Air that a small motor fan has just thrown out must not slip back under its blades, which turn at 28,000 rpm with their tips at radius 28 mm and their lower edges at z = -15 mm, z = 0 being the top face of the motor housing. The part lies in the housing's conical mouth, whose radius grows from 28.4 mm at z = -18.5 to 39 mm at z = -5.5, between four bosses at 90 degrees that are 9.6 mm wide and reach in to radius 31 mm with fully rounded ends; above is the flat underside of an end shield, at z = 3.5 from radius 30 mm outward. A warm coil's thermal cut-out ends at z = -21.5, the 32.2 mm armature is lowered through the part during assembly, and 20,000 a year are required.

The baffle is a shallow dish with a hole, moulded in PA6-GF30 V0, which stands the warmth of the coils and doesn't feed a fire.

Its 1.5 mm floor lies with its top at z = -16, 1 mm under the blades, so little air can return. The 37 mm eye feeds the fan and lets the 32.2 mm armature through with 2.4 mm to spare on each side.

The rim rises to 5 mm above the dish's underside and follows the housing's cone, which centres the dish and stops it sinking. Four notches, 10 mm wide, fit over the bosses. Because the bosses' ends are round, it can still turn by nearly 4 degrees either way, which leaves the posts well between the bosses.

To keep it from lifting into the fan, four posts rise 16 mm from the rim to the end shield's underside. That saves any screws. They are only 5 mm wide and stand between the bosses, so most of the outlet stays open. They taper slightly to leave the mould.

The part in CadQuery (millimetres):

```python
"""Fan baffle. A dish that lies in the flare; the end shield holds it down by four posts.
Here z = 0 is the dish's underside, 17.5 mm below the housing's top face."""

import cadquery as cq

FOOT_H = 10
BASE_H = 56
SOCKET_H = 5
HOUSING_H = 127
THROAT, MOUTH = (28.4, 108.5), (39, 121.5)  # radius and height at each end of the flare's inside
LUG_SCREW_R = 36
FAN_H = 10.5
FAN_DISH = 4.5
BAFFLE_T, BAFFLE_EYE, BAFFLE_GAP, BAFFLE_RIM, POST_W = 1.5, 37, 1, 5, 5  # the baffle shrouds the fan from below
FLANGE_Z = 3.5
Z_HOUSING = FOOT_H + BASE_H - SOCKET_H
Z_SHIELD = Z_HOUSING + HOUSING_H
Z_FAN = Z_SHIELD - FAN_DISH - FAN_H
Z_BAFFLE = Z_FAN - BAFFLE_GAP - BAFFLE_T


def turned(points):
    return cq.Workplane("XZ").polyline(points).close().revolve(360, (0, 0, 0), (0, 1, 0))


def flare_r(z):
    """The inside radius of the housing's flare, z above the baffle's underside."""
    return THROAT[0] + (Z_BAFFLE - Z_HOUSING + z - THROAT[1]) * (MOUTH[0] - THROAT[0]) / (MOUTH[1] - THROAT[1])


def baffle_notches():
    """They key the baffle on the housing's four bosses."""
    return (
        cq.Workplane("XY", origin=(0, 0, BAFFLE_T))
        .polarArray(LUG_SCREW_R, 45, 360, 4)
        .rect(20, 10)
        .extrude(BAFFLE_RIM, taper=-1)
    )


rim, wall = flare_r(BAFFLE_RIM - 1), 1.3 * BAFFLE_T
posts = (
    cq.Workplane("XY", origin=(0, 0, BAFFLE_RIM))
    .polarArray(rim - wall / 2 - 0.05, 0, 360, 4)
    .rect(wall - 0.2, POST_W)
    .extrude(Z_SHIELD + FLANGE_Z - Z_BAFFLE - BAFFLE_RIM, taper=0.6)
)
baffle = (
    turned([(BAFFLE_EYE / 2, 0), (flare_r(0), 0), (rim, BAFFLE_RIM - 1), (rim, BAFFLE_RIM), (rim - wall, BAFFLE_RIM), (rim - wall - 0.05, BAFFLE_RIM - 1),
            (flare_r(BAFFLE_T) - wall, BAFFLE_T), (BAFFLE_EYE / 2, BAFFLE_T)])
    .cut(baffle_notches())
    .union(posts)
)

result = baffle
```
